There is a spare ISO-K250 port on the back of our vacuum chamber. It needs a cover that also offers a small KF40 connection in its middle. We build 12 machines a year, with one cover each.

All diameters are about the port's axis. The port's flange is 290 mm across. Between it and the cover lies a centring ring, whose 260.7 mm lip reaches 2 mm into the cover. A support ring bears on the cover from 276 to 290 mm. Six standard double claws hold the rim; they are made for a flange 12 mm thick and hook into its back. On the outer side, a bought KF40 flange with a 44.5 mm tube of 40 mm bore stands on the axis.

Pressure inside falls below 1e-5 mbar, with one atmosphere outside. That presses on the cover with 0.101 x 55,600 mm² = 5.6 kN.

The standard port sets the rim: 290 mm across and 12 mm thick, with a groove 2 mm deep in the back for the claws' hooks. What is left to settle is whether the middle can carry the air.

A recess of 261 mm, 4.5 mm deep, takes the centring ring's lip. It runs right across, so 7.5 mm of plate remains inside it. Supported at 276 mm, a plain plate would see 1.24 x 0.101 x (138/7.5)² = 42 MPa in the middle. The edge of a central hole sees about twice that, 85 MPa, or half of what 304L bears before it yields. The tube welded round the hole stiffens it further.

The hole is 40 mm, the same as the tube's bore, so there is no step in the passage. 304L welds well to the tube and suits vacuum uncoated. The cover is turned from a disc, since every feature is round about one axis.

CAD program (build123d, mm):

```python
"""Spare port cover."""

from build123d import *

ADD, CUT = Mode.ADD, Mode.SUBTRACT
KF = {25: (40, 26.2, 28, 24), 40: (55, 41.2, 44.5, 40), 50: (75, 52.2, 57, 50)}  # ISO 2861: outside, recess, tube, bore
ISO_K = {250: (290, 12, 261), 400: (450, 17, 400)}  # ISO 1609: outside, thickness, recess
ISO_RECESS = 4.5


def lift(z):
    return Pos(0, 0, z)


def rod(d, z0, z1, places=(Pos(),), mode=ADD):
    """A round boss from z0 to z1 at each place."""
    with Locations(*[place * lift((z0 + z1) / 2) for place in places]):
        Cylinder(d / 2, z1 - z0, mode=mode)


def bore(d, z0, z1, places=(Pos(),)):
    rod(d, z0, z1, places, CUT)


def turned(*profile, mode=ADD, place=Pos()):
    """Revolves a profile of (diameter, z) about z."""
    with BuildSketch(Plane(place * Plane.XZ.location)) as outline:
        Polygon(*[(d / 2, z) for d, z in profile], align=None)
    revolve(outline.sketch, Axis(place), mode=mode)


def claw_groove(dn):
    outside, t, _ = ISO_K[dn]
    return (outside - 15, t), (outside - 15, t - 2), (outside - 5, t - 2), (outside - 5, t)


def iso_k_flange(dn, inside):
    """An ISO-K flange with its face on z = 0 and the claw groove in its back."""
    outside, t, recess = ISO_K[dn]
    rod(outside, 0, t)
    bore(recess, 0, ISO_RECESS)
    bore(inside, 0, t)
    turned(*claw_groove(dn), mode=CUT)


with BuildPart() as cover:
    iso_k_flange(250, KF[40][3])

result = cover.part
```
